The lower half of a clamp that holds a drone's arm tube in its hinge. Measure from the tube's inner end, along its axis. The tube is 25 mm outside with a 1 mm wall. The upper half is there already: its split face lies 0.1 mm above the axis, it ends at 30.5 mm, and it has M2 threads at 5 and 23 mm, 15.5 mm to either side. At 0 mm it has an upright wall, joined to the split face by a 2 mm radius. The screws are M2 × 8, tightened to 0.25 N m, and need about 4 mm in the threads. The tube has a 2.55 mm hole in its underside at 15 mm; use it so that the tube can neither turn nor pull out. Thrust levers the tube against your piece with about 280 N near the inner end. Outdoors, light, 1,200 a year.

The clamp must grip a thin tube without crushing it. I keep the cap's split face 0.1 mm off the axis, like its partner's, so the halves meet once the tube is held.

It is milled from 6061-T6: a half barrel with a 1.5 mm wall, a slightly thicker rim at the mouth, and flanges 3.9 mm thick with a lug round each 2.2 mm screw hole. That leaves about 4 mm of each screw for the threads. The inner two screws share the 280 N, 140 N each, against a preload of roughly 0.25 / (0.2 × 0.002) = 625 N.

For the tube's hole I add a pad, 8 × 7 mm, with a 2.5 mm bore for a pressed dowel 6 mm long. Its tip passes through the tube's wall. The cap starts 0.2 mm from the upright wall, and a 1.5 mm chamfer clears the radius there. Anodising finishes it.

The model, in OpenSCAD:

```openscad
// Sleeve cap, drawn upside down: z points down from the tube's axis. x runs outward from the hinge's pivot, so the tube's inner end is at x = 12 (SOCKET_X).

$fn = 96;

CLEAR = 2.2;  // M2
LEAD_IN = 0.3;
SPLIT = 0.1;  // each half of a split clamp stands this far off the tube's middle: the halves meet before they can crush it
TUBE_D = 25;
COLLAR_X = 9;
SOCKET_X = 12;
RIM_X = 38;
SLEEVE_END = 42.5;
RIM_D = 29;
BARREL_D = 28;
COVE_R = 1.5;
FLANGE_W = 30;
FLANGE_TOP = 4;
CAP_CHAMFER = 1.5;
LUG_X = [17, 35];
LUG_Y = 15.5;
LUG_R = 2.3;
LUG_BLEND = 1.6;
CAP_GAP = 0.2;
KEY_D = 2.5;
KEY_L = 6;
KEY_FROM_END = 15;
KEY_X = SOCKET_X + KEY_FROM_END;
KEY_PAD = [8, 7];
KEY_PAD_TOP = 16.5;

start = SOCKET_X + CAP_GAP;
eps = 0.01;

// A bore going down from z = 0, with a chamfer at its mouth.
module bore_with_lead(d, depth, lead = LEAD_IN) {
    rotate_extrude()
        polygon([
            [0, eps], [d / 2 + lead + eps, eps],
            [d / 2, -lead], [d / 2, -depth], [0, -depth]
        ]);
}

module at_lugs() {
    for (x = LUG_X, side = [1, -1])
        translate([x, side * LUG_Y]) children();
}

// The split face of the sleeve and of its cap, with four screw lugs.
module sleeve_flange() {
    offset(r = -LUG_BLEND) offset(delta = LUG_BLEND) {
        translate([start, -FLANGE_W / 2])
            square([SLEEVE_END - start, FLANGE_W]);
        at_lugs() circle(LUG_R);
    }
}

// The sleeve's outside, slimmed to a barrel up to its rim.
module barrel() {
    rotate([0, 90, 0])
        rotate_extrude()
            difference() {
                translate([0, start])
                    square([RIM_D / 2, SLEEVE_END - start]);
                hull()
                    for (x = [COLLAR_X + COVE_R, RIM_X - COVE_R])
                        translate([BARREL_D / 2 + COVE_R, x]) circle(COVE_R);
            }
}

// What is cut away under the cap as drawn, seen from the side.
module below() {
    rotate([90, 0, 0])
        linear_extrude(2 * FLANGE_W, center = true)
            polygon([
                [start - eps, -RIM_D], [SLEEVE_END + eps, -RIM_D],
                [SLEEVE_END + eps, SPLIT], [start + CAP_CHAMFER, SPLIT],
                [start - eps, SPLIT + CAP_CHAMFER + eps]
            ]);
}

// Half of the tube socket, from start outward.
module half_sleeve() {
    difference() {
        union() {
            barrel();
            linear_extrude(2 * FLANGE_TOP, center = true) sleeve_flange();
        }
        below();
        translate([start - eps, 0, 0])
            rotate([0, 90, 0])
                cylinder(d = TUBE_D, h = SLEEVE_END - start + 2 * eps);
    }
}

module key_pad() {
    translate([KEY_X, 0]) square(KEY_PAD, center = true);
}

difference() {
    union() {
        half_sleeve();
        translate([0, 0, TUBE_D / 2 + 0.5])
            linear_extrude(KEY_PAD_TOP - TUBE_D / 2 - 0.5) key_pad();
    }
    translate([KEY_X, 0, KEY_PAD_TOP]) bore_with_lead(KEY_D, KEY_L);
    at_lugs() cylinder(d = CLEAR, h = 2 * FLANGE_TOP + 2, center = true);
}
```
